Two arms, one each side, carry the glass lid of a laboratory instrument. For each, take the pivot as origin, u toward the glass's free edge and v toward the glass.

The glass is held by two round steel seats, 28 mm across, to be welded on. Their undersides lie at v 116.5, centres at u 70 and 161, and a screw head 9.5 mm wide sits under the middle of each. The arm's inner face stands 9 mm outboard of these centres. The pivot is a 9.9 mm journal between friction washers 28 mm across. A fixed 4 mm pin, 10.2 mm from the axis, must limit the lid to 90°: open, it lies at u −10.2; shut, at v −10.2.

A 4 × 3 mm magnet at u 31.5, v 21.2 works the lid switch. Pushing the lid puts 15 N m on each arm, or 29 on one at a corner. It is in full view and gets wiped. 400 a year.

All the connections lie in one plane, so the arm can be a flat blank. Brushed 304 sheet, 3 mm thick, is laser-cut and tumbled; it needs no coating and can be welded. Being flat, the same piece serves both sides.

A bar 20 mm wide runs from the pivot to the far seat, and a branch leaves it at 64 % of its length for the near one. Both end in flat edges at v 116.5, where the seats are welded, 4 mm clear of the screw heads. 

In bending, 15 N m on a 3 × 20 mm section gives 15,000 / 200 = 75 MPa, under the yield of about 210. A corner push's 29 N m sets the width: at 16 mm it would give 29,000 / 128 = 227 MPa, 8 % over yield, and the arm could stay bent. At 20 mm, bar and branch alike, it gives 29,000 / 200 = 145 MPa; the corner push must still be tested.

The eye is 34 mm across, wider than the friction washers, with a 10.2 mm bore. A curved slot, 4.2 mm wide at 10.2 mm radius, runs through 90° and stops on the pin; the pin's 1.5 kN presses on it with about 120 MPa, and a corner push's 2.8 kN with about 240, under the 315 (1.5 times yield) that bearing on a pin allows. A 4.1 mm hole holds the magnet.

The part in CadQuery (millimetres):

```python
"""Hinge bar."""

from math import atan2, cos, degrees, hypot, radians, sin
import cadquery as cq


def polar(radius, angle, about=(0, 0)):
    return about[0] + radius * cos(radians(angle)), about[1] + radius * sin(radians(angle))


THICK_SHEET = 3
LID_RANGE = 90
GLASS_OUT = 124
FITTING_U = (70, 161)
FITTING_H = 6
GASKET_T = 1.5
BAR_W = 20  # a push at the lid's corner would bend 16
EYE_R = 17
BRANCH_AT = 0.64
BAR_TIP = (FITTING_U[1], GLASS_OUT - GASKET_T - FITTING_H - BAR_W / 2)
JOURNAL_D = 10
STOP_R = 10.2
STOP_D = 4
LID_MAGNET_D = 4
LID_MAGNET_AT = polar(38, 34)  # the lid switch sets this place, whatever the bar's width

toe, fork = (FITTING_U[0], BAR_TIP[1]), (BAR_TIP[0] * BRANCH_AT, BAR_TIP[1] * BRANCH_AT)

part = cq.Workplane("XY").circle(EYE_R).extrude(THICK_SHEET)
for start, end in (((0, 0), BAR_TIP), (fork, toe)):
    dx, dy = end[0] - start[0], end[1] - start[1]
    bar = (
        cq.Workplane("XY")
        .center((start[0] + end[0]) / 2, (start[1] + end[1]) / 2)
        .slot2D(hypot(dx, dy) + BAR_W, BAR_W, degrees(atan2(dy, dx)))
        .extrude(THICK_SHEET)
    )
    foot = (
        cq.Workplane("XY")
        .center(end[0], end[1] + BAR_W / 4)
        .rect(BAR_W, BAR_W / 2)
        .extrude(THICK_SHEET)
    )
    part = part.union(bar).union(foot)

journal = cq.Workplane("XY").circle(JOURNAL_D / 2 + 0.1).extrude(THICK_SHEET)

stop_r = (STOP_D + 0.2) / 2
inner, outer = STOP_R - stop_r, STOP_R + stop_r
first, last = 180, 180 + LID_RANGE
middle = (first + last) / 2
track = (
    cq.Workplane("XY")
    .moveTo(*polar(outer, first))
    .threePointArc(polar(outer, middle), polar(outer, last))
    .threePointArc(polar(stop_r, last + 90, polar(STOP_R, last)), polar(inner, last))
    .threePointArc(polar(inner, middle), polar(inner, first))
    .threePointArc(polar(stop_r, first - 90, polar(STOP_R, first)), polar(outer, first))
    .close()
    .extrude(THICK_SHEET)
)

magnet = (
    cq.Workplane("XY")
    .center(*LID_MAGNET_AT)
    .circle((LID_MAGNET_D + 0.1) / 2)
    .extrude(THICK_SHEET)
)

result = part.cut(journal).cut(track).cut(magnet)
```
